This removable half of a robot arm's fork supports the elbow on its undriven side.

Datum: the arm's mid-plane and the elbow axis.
- The arm's flat side lies at 57 mm. It has M5 threads 130, 150 and 171 mm below the axis, at ±28, ±37 and ±27, and 4 mm pins 150 mm below, at ±26.
- The turning elbow, 90 mm across, ends at 66 mm.
- A pivot with a 54 mm spigot and four M4 screws on a 63 mm circle seats at 74 mm, on the axis.
- Wiring leaves the arm 124 to 183 mm below the axis, between −13.5 and +20, and runs outside to the pivot. Its cable tie seats at 76 mm, with an M3 screw 155 mm below the axis, at −19.25.
- The user's cable clip takes an M4 thread in the edge on the minus side, 141 mm below the axis and 70 mm from the mid-plane.
- A dot on the top end, 69.5 mm from the mid-plane, meets the elbow's own dot at zero.
- A cover seats at 82 mm, with M4 screws at ±42, level with the axis and 120.5 mm below.
- Load at the pivot: 800 N across the axis.
- 1,200 a year, indoors.

The arm's face is at 57 mm but the elbow needs 66, so the prong has to step outward. Its inner face goes from 57 to 67 mm over an 18 mm ramp, which leaves 1 mm to the turning elbow.

A stepped tray with bosses suits sand casting in A356; dies would not pay at 1,200 a year. The floor is 6 to 7 mm thick, and a rim rises round it to the cover's seat at 82 mm. Wiring runs in the tray, which it enters through a window of 33.5 × 59 mm.

The 800 N acts 130 mm above the top screws: 104 N m. On the bare floor, about 90 × 6 mm less the window, that is 104,000 / 7,700 = 14 MPa, so the rim is spare strength.

Both sides are milled where parts meet. The pivot gets a 72 mm boss with a 54 mm bore, 7 mm long. Six screws and two pin holes fix the prong to the arm. Paint finishes it.

The part in CadQuery (millimetres):

```python
"""Arm prong. The origin is on the shoulder axis: z runs up the arm to the elbow axis at 250, and y runs outward from the arm's mid-plane."""

import math
import cadquery as cq

UPPER_ARM = 250
J3_AT = (0, UPPER_ARM)
DRAFT, POCKET_DRAFT = 1, 2  # degrees, on the castings
LEAD_IN = 0.5
DOT, DOT_DEPTH = 2, 1  # zero marks: the dots on two links stand side by side when their joint is at 0
PITCH = {3: 0.5, 4: 0.7}
TAP_DRILL = {3: 2.5, 4: 3.3}
CLEAR = {5: 5.5}


def polar(radius, angle, at=(0, 0)):
    return at[0] + radius * math.cos(math.radians(angle)), at[1] + radius * math.sin(math.radians(angle))


def both(*spots):
    """The spots and their mirror images."""
    return [(way * a, b) for a, b in spots for way in (1, -1)]


def arcs(circles):
    """Start, middle and end of the arc that the outline takes on each circle."""
    ways = [math.degrees(math.atan2(q[1] - p[1], q[0] - p[0]) - math.acos((p[2] - q[2]) / math.dist(p[:2], q[:2]))) for p, q in zip(circles, circles[1:] + circles[:1])]
    out = []
    for k, (a, b, r) in enumerate(circles):
        sweep = (ways[k] - ways[k - 1]) % 360 - (360 if r < 0 else 0)
        out.append([polar(r, ways[k - 1] + share * sweep, (a, b)) for share in (0, 0.5, 1)])
    return out


def section(level, outline, inset=0.0):
    """The wire at that y, anticlockwise round circles (x, z, radius); a negative radius is a hollow."""
    bends = arcs([(a, b, r - inset) for a, b, r in outline])
    path = cq.Workplane("XZ", origin=(0, level, 0)).moveTo(*bends[-1][2])
    for start, middle, end in bends:
        path = path.lineTo(*start).threePointArc(middle, end)
    return path.close().val()


def taper(length, angle=DRAFT):
    return abs(length) * math.tan(math.radians(angle))


def drafted(outline, root, tip, inset=0.0, angle=DRAFT):
    """The outline is true at the tip and grows toward the root."""
    wires = [section(root, outline, inset - taper(tip - root, angle)), section(tip, outline, inset)]
    return cq.Workplane(obj=cq.Solid.makeLoft(wires, True))


def cylinders(level, spots, d, depth):
    """Cylinders that run from that y toward the arm's mid-plane."""
    return cq.Workplane("XZ", origin=(0, level, 0)).pushPoints(spots).circle(d / 2).extrude(depth)


def tapped(level, spots, d, depth):
    """Blind threads, with the run-out of their tap drill."""
    return cylinders(level, spots, d, depth).union(cylinders(level, spots, TAP_DRILL[d], depth + 2 * PITCH[d]))


MOTOR_PAD = 65
LANE = 4.1
TIE_REACH = 9
TIE_BOSS = 9
TIE_SEAT = 76
TIE_SPOT = polar(5 * LANE / 2 + TIE_REACH, 180, (0, 95))
FORK = 58
SEAM = 82
RIM = 4
CHEEK_T = MOTOR_PAD - FORK  # a cheek's or prong's wall, over its pads
TRUNNION_PILOT = 54
TRUNNION_D = 72
TRUNNION_SCREWS = [polar(63 / 2, 45 + 90 * k, J3_AT) for k in range(4)]

ARM_HALF = FORK - 1
PRONG = 67
CROTCH = 135
ARM_SIDE = [(12.5, 97.5, 36), (444.5, 180, -400), (*J3_AT, 47.5), (-444.5, 180, -400), (-12.5, 97.5, 36)]
ARM_SCREWS = [(42, 129.5, 0), (42, UPPER_ARM, 0), (-42, UPPER_ARM, 180), (-42, 129.5, 180)]
PRONG_SCREWS = both((27, 79), (37, 100), (28, 120))
PRONG_DOWELS = both((26, 100))
PRONG_WINDOW = [(-7.5, 73, 6), (14, 73, 6), (14, 120, 6), (-7.5, 120, 6)]  # passes the harness, and a finger to the J3 motor's plugs


def tab(screw, radius):
    """A screw's boss or notch, which runs out to the rim."""
    return [(*screw[:2], radius), (*polar(16, screw[2], screw[:2]), radius)]


def tray(outline, floor, seam, screws, rim=RIM, boss_r=4.5, root=2.0):
    """The pocket under a side cover, with the bosses of the cover's screws left standing."""
    pocket = drafted(outline, seam + 3, floor, rim + taper(seam - floor, POCKET_DRAFT), POCKET_DRAFT)
    pocket = pocket.faces("<Y").edges().fillet(root)
    for screw in screws:
        pocket = pocket.cut(drafted(tab(screw, boss_r), floor, seam + 3, angle=POCKET_DRAFT))
    return pocket


def ramp(start, low, high):  # steps out past the crotch
    points = [(low, start), (high, start + 18), (high, 2 * UPPER_ARM), (low, 2 * UPPER_ARM)]
    return cq.Workplane("YZ").polyline(points).close().extrude(60, both=True)


pocket = tray(ARM_SIDE, MOTOR_PAD - 1, SEAM, ARM_SCREWS).cut(ramp(CROTCH - 2, MOTOR_PAD - 1, PRONG + CHEEK_T - 1))

tie_boss = (
    cq.Workplane("XZ", origin=(0, TIE_SEAT, 0))
    .pushPoints([TIE_SPOT])
    .circle(TIE_BOSS / 2)
    .extrude(TIE_SEAT - ARM_HALF, taper=-POCKET_DRAFT)
)

prong = (
    drafted(ARM_SIDE, ARM_HALF, SEAM)
    .cut(ramp(CROTCH + 1, ARM_HALF, PRONG))
    .cut(pocket)
    .union(cylinders(PRONG + CHEEK_T, [J3_AT], TRUNNION_D, CHEEK_T))
    .union(tie_boss)
    .cut(drafted(PRONG_WINDOW, MOTOR_PAD, ARM_HALF, angle=POCKET_DRAFT))
)

# the trunnion's seat, with its lead-in, and its screws
lead_in = (
    cq.Workplane("XZ", origin=(0, PRONG + CHEEK_T, 0))
    .pushPoints([J3_AT])
    .circle(TRUNNION_PILOT / 2 + LEAD_IN)
    .extrude(LEAD_IN, taper=45)
)
prong = (
    prong.cut(cylinders(PRONG + CHEEK_T, [J3_AT], TRUNNION_PILOT, CHEEK_T))
    .cut(lead_in)
    .cut(cylinders(PRONG + CHEEK_T, TRUNNION_SCREWS, 4, CHEEK_T))
)

# the prong's own screws and dowels, the cover's screws and the cable tie
prong = (
    prong.cut(cylinders(ARM_HALF + CHEEK_T, PRONG_SCREWS, CLEAR[5], CHEEK_T))
    .cut(cylinders(ARM_HALF + CHEEK_T, PRONG_DOWELS, 4, CHEEK_T))
    .cut(tapped(SEAM, [screw[:2] for screw in ARM_SCREWS], 4, 8.8))
    .cut(tapped(TIE_SEAT, [TIE_SPOT], 3, 7))
)

arm_thread = cq.Workplane("YZ", origin=(-49, 70, 109)).circle(4 / 2).extrude(6)  # for the user's cable clips
prong_mark = cq.Workplane("XY", origin=(0, PRONG + 2.5, UPPER_ARM + 47.8)).circle(DOT / 2).extrude(-DOT_DEPTH)

result = prong.cut(arm_thread).cut(prong_mark)
```
